- Covers top and sides of a mains-fed control box, and keeps fingers and liquid from 230 V.
- Datum: front lower edge, at the middle of the width.
- It closes over a tray 195.3 mm wide, whose rear wall stands at 268 mm.
- M3 threads in the tray's sides, at 62 and 195 mm back and 9 mm up; in its rear wall, 49 mm to each side of the middle and 101 mm up.
- A separate control panel fills the front. It rises 18 mm, then slopes back at 42.5° to a level flange, 111.8 mm up, on which the hood rests.
- An M4 earth stud goes through the far side, 235 mm back and 60 mm up.
- Knocked about in transport, but not lifted by; wiped with disinfectant.
- 200 a year.

Three sides in one piece leave no seam along the two upper side edges, where liquid could enter. A channel folded from 1.2 mm DC01 does that: 198.7 mm wide outside, 113 mm high and 268 mm long. Its top lies on the panel's flange. It clears the bare tray by 0.5 mm at each side. Powder coat on both faces, 0.06 to 0.1 mm each, takes 0.12 to 0.2 mm of that, and at least 0.3 mm is left for folds that wander. A channel 198 mm wide would clear the bare tray by only 0.15 mm a side: up to 0.05 mm too little for the coats alone, so the hood could jam on the tray.

The front of both sides is cut along the panel's 42.5° slope, and the top begins where the slope ends, about 101 mm back.

At the rear a lip, 20 mm deep, folds down outside the tray's wall. It covers the joint, and two screws through it stop the wall from drumming or being pushed in.

Holes for the M3 screws are 3.8 mm, because folds wander by a few tenths. The earth stud gets a 4 mm hole; its seat is masked from the powder coat, so that the stud touches bare steel. Steel also bears knocks better than a plastic cover of this thickness, and can be earthed.

The part in CadQuery (millimetres):

```python
"""Hood. Origin: front lower corner on the near side, half the width from the brief's datum; x runs back, y to the far side, z up."""

from math import cos, radians, sin, tan
import cadquery as cq

SHEET = 1.2
FOLDED_HOLE = 3.8
BOX_L = 268
BOX_W = 198.7  # clears the bare tray by 0.5 a side, for powder coat and folds
BOX_H = 113
BOX_LIP = 18
BOX_SLOPE = 42.5
BOX_SCREWS = (62, 195)
BOX_SCREW_Z = 9
REAR_LIP = 20
REAR_SCREWS = [(y, BOX_H - 12) for y in (BOX_W / 2 - 49, BOX_W / 2 + 49)]
HOOD_EARTH = (235, 60)
STUD_D = 4


def polar(r, angle, centre=(0, 0)):
    return (centre[0] + r * cos(radians(angle)), centre[1] + r * sin(radians(angle)))


BOX_TOP_X = (BOX_H - 2 * SHEET - BOX_LIP) / tan(radians(BOX_SLOPE))

side = BOX_H - 2 * SHEET

# Top and two sides, folded from one sheet
inside = (
    cq.Workplane("XY", origin=(0, SHEET, 0))
    .box(BOX_L, BOX_W - 2 * SHEET, BOX_H - SHEET, centered=False)
    .edges("|X and >Z")
    .fillet(SHEET)
)
hood = (
    cq.Workplane("XY")
    .box(BOX_L, BOX_W, BOX_H, centered=False)
    .edges("|X and >Z")
    .fillet(2 * SHEET)
    .cut(inside)
)

# Sloping front
slope = (
    cq.Workplane("XZ")
    .polyline([(0, BOX_LIP), (BOX_TOP_X, side), (BOX_TOP_X, BOX_H), (0, BOX_H)])
    .close()
    .extrude(-BOX_W)
)
hood = hood.cut(slope)

# Rear lip, folded down from the top between two corner reliefs
relief = cq.Workplane("XY", origin=(BOX_L, BOX_W / 2, BOX_H)).box(2 * SHEET, BOX_W - 4 * SHEET, 2 * SHEET)
bend = (BOX_L - SHEET, side)
lip = (
    cq.Workplane("XZ", origin=(0, 3 * SHEET, 0))
    .moveTo(BOX_L - SHEET, BOX_H)
    .threePointArc(polar(2 * SHEET, 45, bend), (BOX_L + SHEET, side))
    .lineTo(BOX_L + SHEET, BOX_H - REAR_LIP)
    .lineTo(BOX_L, BOX_H - REAR_LIP)
    .lineTo(BOX_L, side)
    .threePointArc(polar(SHEET, 45, bend), (BOX_L - SHEET, BOX_H - SHEET))
    .close()
    .extrude(-(BOX_W - 6 * SHEET))
)
hood = hood.cut(relief).union(lip)

# Screw holes in the lip and the sides, and the earth stud's hole in the far side
rear_holes = (
    cq.Workplane("YZ", origin=(BOX_L, 0, 0))
    .pushPoints(REAR_SCREWS)
    .circle(FOLDED_HOLE / 2)
    .extrude(SHEET)
)
side_holes = (
    cq.Workplane("XZ")
    .pushPoints([(x, BOX_SCREW_Z) for x in BOX_SCREWS])
    .circle(FOLDED_HOLE / 2)
    .extrude(-BOX_W)
)
earth_hole = (
    cq.Workplane("XZ", origin=(0, BOX_W, 0))
    .moveTo(*HOOD_EARTH)
    .circle(STUD_D / 2)
    .extrude(2 * SHEET)
)

result = hood.cut(rear_holes).cut(side_holes).cut(earth_hole)
```
